- Holds the floor safety scanner on the rear wall of a driverless truck. 150 are needed a year.
- Datum: the wall's outer face, the truck's centre line and the floor.
- Wall: four M6 threads, 45 mm to each side, at heights of 170 and 224.
- Scanner: 155 mm wide, 4.5 kg, with its back 12 mm off the wall. Each side has two M6 threads, 42 mm from the wall, at heights of 188 and 222.
- The scan must be levelled on site by at least 2 degrees, nose up or down.
- The scanner's window ends 150 mm above the floor. Nothing may stand beside it below that height.
- Round struts leave 132 mm free on each side of the centre line, and the scanner's top is at 245.
- Indoor use, with the knocks of floor joints.

The scanner is held by its sides and the wall offers a flat face, so one U of sheet joins them. It is 3 mm S235, laser-cut and bent twice, and 156 mm wide inside. The scanner's own width of 155 would leave nothing for bending tolerance or paint, and the scanner might not go in. The side screws draw the flanges in. The flanges reach 58 mm from the wall, past the threads at 42.

Its back lies flat on the wall and leaves 9 mm behind the scanner, enough for low screw heads. The bracket stands from 155 to 240 mm above the floor, clear of the window and below the scanner's top.

The side holes do the levelling. They are 9 mm for M6 screws, so each screw can shift 1.5 mm either way. A head of about 10 mm barely covers such a hole, and leaves it partly open once the screw is shifted, so each side screw has a large washer, 18 mm across and 1.6 thick, to hold the scan level over floor joints. Through washer and flange, a screw 12 mm long still reaches 7.4 mm into the scanner. With 34 mm between the two, the holes allow a tilt of up to 3 / 34, or 5 degrees, more than the 2 that levelling asks for. The four holes in the back are plain 6.6 mm clearance holes, since nothing is adjusted there.

CAD program (CadQuery, mm):

```python
"""Scanner bracket."""

import cadquery as cq

SIDES = (-1, 1)
CLEAR = {3: 3.4, 4: 4.5, 5: 5.5, 6: 6.6, 8: 9, 10: 11, 12: 13.5, 16: 17.5}  # ISO 273 clearance holes
REAR_Y = 898
SCANNER_W = 155
SCANNER_SIDE_Y, SCANNER_SIDE_Z = 940, (188, 222)
SCANNER_BRACKET_SCREWS = [(s * 45, z) for s in SIDES for z in (170, 224)]

half = SCANNER_W / 2 + 0.5 + 3  # room for bending tolerance and paint, and the sheet
inside = (
    cq.Workplane("XY", origin=(0, 3, 155))
    .box(2 * (half - 3), 58, 85, centered=(True, False, False))
    .edges("|Z and <Y")
    .fillet(4)
)
bracket = (
    cq.Workplane("XY", origin=(0, 0, 155))
    .box(2 * half, 58, 85, centered=(True, False, False))
    .edges("|Z and <Y")
    .fillet(7)
    .cut(inside)
)
screws = cq.Workplane("XZ").pushPoints(SCANNER_BRACKET_SCREWS).circle(CLEAR[6] / 2).extrude(-3)
side_screws = (
    cq.Workplane("YZ")
    .pushPoints([(SCANNER_SIDE_Y - REAR_Y, z) for z in SCANNER_SIDE_Z])
    .circle(CLEAR[8] / 2)  # wide, to level the scan; large washers cover them
    .extrude(half, both=True)
)

result = bracket.cut(screws).cut(side_screws)
```
